Between the plywood seat board of an adjustable bed and its top cloth goes a soft layer, so that neither the wood nor its steel nuts can be felt or rub the cloth. The board is 1,430 x 214 mm, with eight nut flanges set flush in its upper face. The cloth is 1 mm thick and is glued down in a strip across the middle. The soft edging beside the board, with its own cloth, stands 8 mm above the board's face, and the cloth must not lie higher than that. A mattress spreads 470 N over the area. The bed is used indoors, and 20,000 are built a year.

The pressure is only 470 N / (1,430 x 214 mm), about 1.5 kPa, and the mattress gives the comfort. A thin foam is therefore enough. At 6 mm, the pad and the cloth together come to 7 mm, just below the edging.

The pad has the board's full size, 1,430 x 214 mm, so that it covers the wood's long edges and all eight nuts. The flanges are flush, and it needs no holes or pockets. It is a plain rectangle, cut from the roll with a band knife, with no tool to pay for, and is glued to the board.

The part in CadQuery (millimetres):

```python
"""Seat pad."""

import cadquery as cq

WIDTH, SEAT = 1500, 250
PAD = 6
GAP = 18
PANEL_IN = 35
PANEL_W = WIDTH - 2 * PANEL_IN
width = PANEL_W
length = SEAT - 2 * GAP
thickness = PAD

result = (
    cq.Workplane("XY")
    .center(0, GAP + length / 2)
    .rect(width, length)
    .extrude(thickness)
)
```
